- Needed: 400 a year, two for each bumper of a patrol robot.
- Job: joins the bumper's steel bar to a bracket on the frame, and lets a bent bumper be exchanged.
- Datum: the bar's centre line. The bar is a tube, 20 deep and 30 high, with a 2 mm wall and corners rounded to 3, so its back is 10 behind the datum.
- The frame bracket is an upright steel plate, 6 thick, beside this part with 0.6 mm of play. It has two 9 mm holes, 40 and 80 behind the datum and level with it.
- The joint must come apart with one tool, from the bracket's far side.
- Worst load: 2.6 kN along the robot, when the bar is hit at its tip.
- Rain and road salt.

The load runs along the plate, from the bar's back into two bolts, so a flat piece is enough. It is laser-cut from 8 mm mild steel, which welds to the bar without preparation.

Two M8 threads stand 40 and 80 behind the bar's centre line. The plate's thickness gives each a full diameter of thread, so no nut has to be held on the hidden side. M8 x 16 bolts pass the 6 mm bracket and fill the thread.

The plate is 28 high, 1 mm less than the bar at top and bottom. The bar's back is flat over only 30 - 2 x 3 = 24 mm, and its round corners leave a notch at the top and bottom of the plate's root. The weld runs down both sides of the root and across both notches, which keeps salt water out from behind the plate. On the flat the load presses with 2600 / (24 x 8) = 14 MPa. The far end is rounded to 14 round the last thread, which leaves 10 mm of steel beside it.

CAD program (FreeCAD, mm):

```python
"""Bumper lug, drawn lying flat: the bar's centre line is at the origin, x points away from the robot, and y is up on the robot."""

import math
import FreeCAD as App
import Part
from FreeCAD import Vector

BUMPER_BAR = (20, 30, 2)
BUMPER_BOLTS, BUMPER_LUG_T = (40, 80), 8

root = -BUMPER_BAR[0] / 2 - 1
end = -BUMPER_BOLTS[1]
z = -BUMPER_LUG_T / 2
k = math.sqrt(0.5)

# Round outer end, radius 14, and two corners of radius 1 at the bar
outline = Part.Wire([
    Part.LineSegment(Vector(end, -14, z), Vector(root, -14, z)).toShape(),
    Part.Arc(Vector(root, -14, z), Vector(root + k, -13 - k, z), Vector(root + 1, -13, z)).toShape(),
    Part.LineSegment(Vector(root + 1, -13, z), Vector(root + 1, 13, z)).toShape(),
    Part.Arc(Vector(root + 1, 13, z), Vector(root + k, 13 + k, z), Vector(root, 14, z)).toShape(),
    Part.LineSegment(Vector(root, 14, z), Vector(end, 14, z)).toShape(),
    Part.Arc(Vector(end, 14, z), Vector(end - 14, 0, z), Vector(end, -14, z)).toShape(),
])
lug = Part.Face(outline).extrude(Vector(0, 0, BUMPER_LUG_T))

for y in BUMPER_BOLTS:
    lug = lug.cut(Part.makeCylinder(4, BUMPER_LUG_T + 2, Vector(-y, 0, z - 1)))

result = lug
Part.show(result)
```
